A 260 kg cabinet is lifted by four M12 eye bolts through its roof. The roof is 2 mm sheet and can't take the pull, so under each bolt we need a piece that leads it into the side wall, also 2 mm steel.

Take the inside corner between roof and side wall as datum. The bolt's axis is 30 mm from the wall. Its nut, 19 mm across flats and 10 mm high, is fixed to the underside of your piece.

Four slings never share evenly, so let two bolts carry everything: 260 × 9.81 / 2 = 1275 N each, straight up.

There are 76 mm free to front and rear of the axis, except at one rear bolt: there a flange on the wall, its top 44 mm below the roof, leaves only 46 mm to the front. On one wall a fan frame starts 79 mm below the roof. The piece stays in the cabinet for good, indoors and dry. Yearly number: 480.

The pull has to turn a corner, from a bolt through the roof to an upright wall, and stock angle already has that shape. Each piece is 80 mm of 60 × 60 × 5 angle in S235, sawn, drilled, welded to the wall and powder coated. At 480 a year it needs no tooling.

One leg lies under the roof, with a 13 mm hole 30 mm from the wall for the M12 bolt. The nut is welded beneath it, so the eye bolt can be screwed in from above with the cabinet shut.

The leg bends where it meets the upright one, 25 mm from the bolt: 1275 × 25 = 31,900 N mm. On a section of 80 × 5 mm that is 96 MPa, well under the 235 MPa at which S235 yields.

The upright leg spreads the load down the thin wall. Over its 60 mm height the tilting moment, 1275 × 30 N mm, becomes a push and pull of about 640 N.

The model, in CadQuery:

```python
"""Lifting angle, drawn upside down: the x axis is the corner of roof and wall, y runs inward from the wall, z down from the roof."""

import cadquery as cq

ANGLE_T = 5
LIFT_LEGS = (60, 60)
LIFT_L = 80
LIFT_HOLE = 30
CLEAR = {3: 3.4, 3.5: 4, 4: 4.5, 4.2: 4.8, 5: 5.5, 6: 6.6, 8: 9, 10: 11, 12: 13}

length = LIFT_L
legs = LIFT_LEGS
hole = CLEAR[12]
reach = LIFT_HOLE

result = (
    cq.Workplane("XY")
    .box(length, legs[0], ANGLE_T, centered=(True, False, False))
    .union(cq.Workplane("XY").box(length, ANGLE_T, legs[1], centered=(True, False, False)))
    .cut(cq.Workplane("XY").center(0, reach).circle(hole / 2).extrude(ANGLE_T))
)
```
